The front bearing for the sliding rod of an electric actuator.
- Rod: hard chromed steel, 33.98 mm across, moving at up to 250 mm/s.
- Seat: a 39 mm bore in an aluminium cap, 28 mm deep from its open end, closed by a shoulder with a 35 mm hole.
- A rubber stop ring, 41 mm across, strikes the open end, bush and cap together, with up to 5,340 N. Nothing may stand out of the seat.
- Side load: up to 435 N with the rod fully out.
- Grease arrives through the seat's wall at one point, 14 mm from the open end. It must reach the rod however the bush happens to be turned when it goes in.
- Indoors, some dust behind a wiper; greased every 100 km of travel.
- 250 a year.

Phosphor bronze runs well on greased chrome and takes a press fit in aluminium. The bush fills the seat's 28 mm, so it ends flush, and the shoulder backs it when the stop strikes. The inner grease groove and the end chamfers take 4 mm of that length, and over the other 24 mm 435 N is only 435 / (34 × 24) = 0.53 MPa.

It is turned from bronze tube, 39.07 mm outside for a 0.07 mm press. The bore is made 34.1 mm; pressing closes it by about 0.05, which leaves some 0.07 mm of play on the rod.

Grease enters a 3 mm wide ring groove on the outside, passes through two 2.5 mm holes and spreads in a second groove inside. The bush therefore needs no particular angle. Between the two grooves 1.3 mm of wall remains. The four end edges have 0.5 mm chamfers, to start the press and lead the rod in.

The part in FreeCAD (millimetres):

```python
"""Rod bush."""

import FreeCAD as App
import Part
from FreeCAD import Vector

EDGE = 0.5
PRESS = 0.07
FEED_D = 2.5
GREASE_W, GREASE_DEPTH = 3, 0.6  # ring grooves, so that the bush needs no clocking
ROD_D = 34
BUSH_D = 39
BUSH_BORE = 34.1
BUSH_L = 28


def half_section(*outline):
    """The half section of a round piece, from (diameter, z) corners."""
    points = [Vector(d / 2, 0, z) for d, z in outline]
    return Part.Face(Part.makePolygon(points + points[:1]))


def sleeve(outside, bore, length, edge=EDGE):
    """The half section of a plain ring with all four edges broken."""
    return half_section((bore + 2 * edge, 0), (outside - 2 * edge, 0), (outside, edge), (outside, length - edge),
                        (outside - 2 * edge, length), (bore + 2 * edge, length), (bore, length - edge), (bore, edge))


def groove_section(small, large, z, width):
    """The half section of a ring groove between two diameters, centred on z."""
    return half_section((small, z - width / 2), (large, z - width / 2), (large, z + width / 2), (small, z + width / 2))


bush = sleeve(BUSH_D + PRESS, BUSH_BORE, BUSH_L).revolve(Vector(0, 0, 0), Vector(0, 0, 1), 360)
for d in (ROD_D, BUSH_D):
    groove = groove_section(d - 2 * GREASE_DEPTH, d + 2 * GREASE_DEPTH, BUSH_L / 2, GREASE_W)
    bush = bush.cut(groove.revolve(Vector(0, 0, 0), Vector(0, 0, 1), 360))
for side in (1, -1):
    bush = bush.cut(Part.makeCylinder(FEED_D / 2, BUSH_D / 4, Vector(0, side * BUSH_D / 2, BUSH_L / 2),
                                      Vector(0, -side, 0)))

result = bush
Part.show(result)
```
